Guests look up at the underside of our serving robot's cross-beam, so the bare tube there and its four tool holes need covering. Put the datum at the middle of the tube's underside; y runs across the robot, z up.

The tube is 50 mm wide and tilted 9.5° about y, its front edge higher. Its 3 mm wall has two M3 threads at y = ±95, square to the underside. Dark pillar covers end at y = ±122. There they are 83 mm wide, with an underside at z = −14.5 that is level from front to rear but rises 2° toward the middle, and our part should continue their lines. The white neck's lower edge is at z = 8.9.

There is no load beyond wiping and the odd knock. It must come off from below with a screwdriver. We need 1,000 a year.

It is a trough, 243.2 mm long, open at the top and at both ends. Those lie 0.4 mm from the pillar covers, and its upper edge 0.4 mm below the neck. ABS is tough enough for a sheltered place, and a mould gives the screw wells with the shell.

The wall is 3 mm. The underside is level while the flanks lean with the pillars, so both meet their neighbours flush. Lengthwise the underside misses the brief: it is level, so the pillar covers' line, which rises 2°, bends at each seam. The trough's floor must be arched from end to end instead, to a radius of 3,480 mm. That carries on both rises without a ridge, and lifts the middle by 2.1 mm, still 5 mm clear of the tube. The screw bosses must then be drawn 12.7 mm long, not 13.2, or they would show below the floor. The flanks widen slightly upward, and the part leaves a two-plate mould without slides.

Two hollow bosses rise to the tube and carry the cover. Each has a 7 mm well from below, which sinks the M3 screw's head out of sight, and a 2.5 mm floor. A 6 mm screw then reaches 3.5 mm beyond it, right through the tube's 3 mm wall.

CAD program (build123d, mm):

```python
"""Bridge cover, drawn in the frame of the leaning pillars: x forward across the tube's width, y across the robot, z up the pillars, 9.5 degrees from upright. The middle of the tube's underside is at (0, 0, 827.5)."""

import math
from build123d import *

WALL = 3  # of the trough
SEAM = 0.4
DRAFT = math.tan(math.radians(0.7))
FAR = 1500
SIDES = (1, -1)  # left, right
WIDE = {3: 3.6, 4: 4.8, 5: 5.8, 6: 7}  # ISO 273 coarse
WELL_D = 7
WELL_WALL = 1.7
LEAN, MAST_Z = 9.5, 270
MAST = Location((0, 0, MAST_Z), (0, -LEAN, 0))
PILLAR_W, PILLAR_Y, BULGE = 86, 255, 15
PILLAR_T, WHITE_T = 53, 30  # whole pillar and its white part
SHOULDER_Z = 1120
SHOULDER_END = 122
SHOULDER_RISE = math.tan(math.radians(2))
BEAM_TOP = SHOULDER_Z + (PILLAR_Y - SHOULDER_END) * SHOULDER_RISE
BRIDGE_SCREW_Y = 95
TUBE_T = 25
TUBE_TOP = 840


def paired(*spots):
    """Each (x, y), left and right."""
    return [(x, s * y) for x, y in spots for s in SIDES]


def outline(corners):
    """A face through corners (x, y) or (x, y, radius)."""
    spots, runs = [Vector(c[0], c[1]) for c in corners], []
    for k, (corner, here) in enumerate(zip(corners, spots)):
        if len(corner) == 2:
            runs.append([here])
            continue
        a, b = (spots[k - 1] - here).normalized(), (spots[(k + 1) % len(spots)] - here).normalized()
        half, r = math.acos(a.dot(b)) / 2, corner[2]
        runs.append([here + a * (r / math.tan(half)), here + (a + b).normalized() * (r / math.sin(half) - r), here + b * (r / math.tan(half))])
    edges = []
    for run, after in zip(runs, runs[1:] + runs[:1]):
        if len(run) == 3:
            edges.append(Edge.make_three_point_arc(*run))
        if (after[0] - run[-1]).length > 1e-6:
            edges.append(Edge.make_line(run[-1], after[0]))
    face = Face(Wire(edges))
    return face if face.normal_at().Z > 0 else -face


def prism(plane, corners, start, end):
    """An outline on a plane, drawn out along its normal."""
    return Solid.extrude(plane.offset(start) * outline(corners), plane.z_dir * (end - start))


def block(x=(-FAR, FAR), y=(-FAR, FAR), z=(-FAR, FAR)):
    return Solid.make_box(x[1] - x[0], y[1] - y[0], z[1] - z[0], Plane((x[0], y[0], z[0])))


def peg(at, along, d, length, draft=0.0):
    """A round boss or hole, d across at its start, that widens by the draft."""
    plane = Plane(at, z_dir=along)
    return Solid.make_cone(d / 2, d / 2 + draft * length, length, plane) if draft else Solid.make_cylinder(d / 2, length, plane)


def holes(spots, d):
    """Through holes along z in the part being built."""
    with Locations(*spots):
        Cylinder(d / 2, 2 * FAR, mode=Mode.SUBTRACT)


def half_width(y, white=True):
    """Half the pillar's width at y: each cover's flanks are drafted away from the seam between white and dark."""
    seam = PILLAR_Y + BULGE - WHITE_T
    return PILLAR_W / 2 + (seam - y) * DRAFT * (1 if white else -1)


def bridge_body(inset, top, reach):
    """The dark underside of the arch between the shoulders, drafted along the pillars."""
    half = half_width(SHOULDER_END, white=False) - inset
    section = [(half - 0.6, 780), (half + 0.6, 880), (-half - 0.6, 880), (0.6 - half, 780)]
    return prism(Plane.XZ, section, -reach, reach) & (MAST.inverse() * block(z=(BEAM_TOP - PILLAR_T + inset, top)))


def bridge_wells():
    return [peg((0, s * BRIDGE_SCREW_Y, TUBE_TOP - TUBE_T / 2 - 2.5), (0, 0, -1), WELL_D, 20, DRAFT) for s in SIDES]


with BuildPart() as cover:
    add(bridge_body(0, BEAM_TOP - WHITE_T, SHOULDER_END - SEAM))
    add(bridge_body(WALL, BEAM_TOP, 200), mode=Mode.SUBTRACT)
    add([peg((0, s * BRIDGE_SCREW_Y, TUBE_TOP - TUBE_T / 2), (0, 0, -1), WELL_D + 2 * WELL_WALL, 13.2, DRAFT) for s in SIDES])
    add(bridge_wells(), mode=Mode.SUBTRACT)
    holes(paired((0, BRIDGE_SCREW_Y)), WIDE[3])

result = cover.part
```
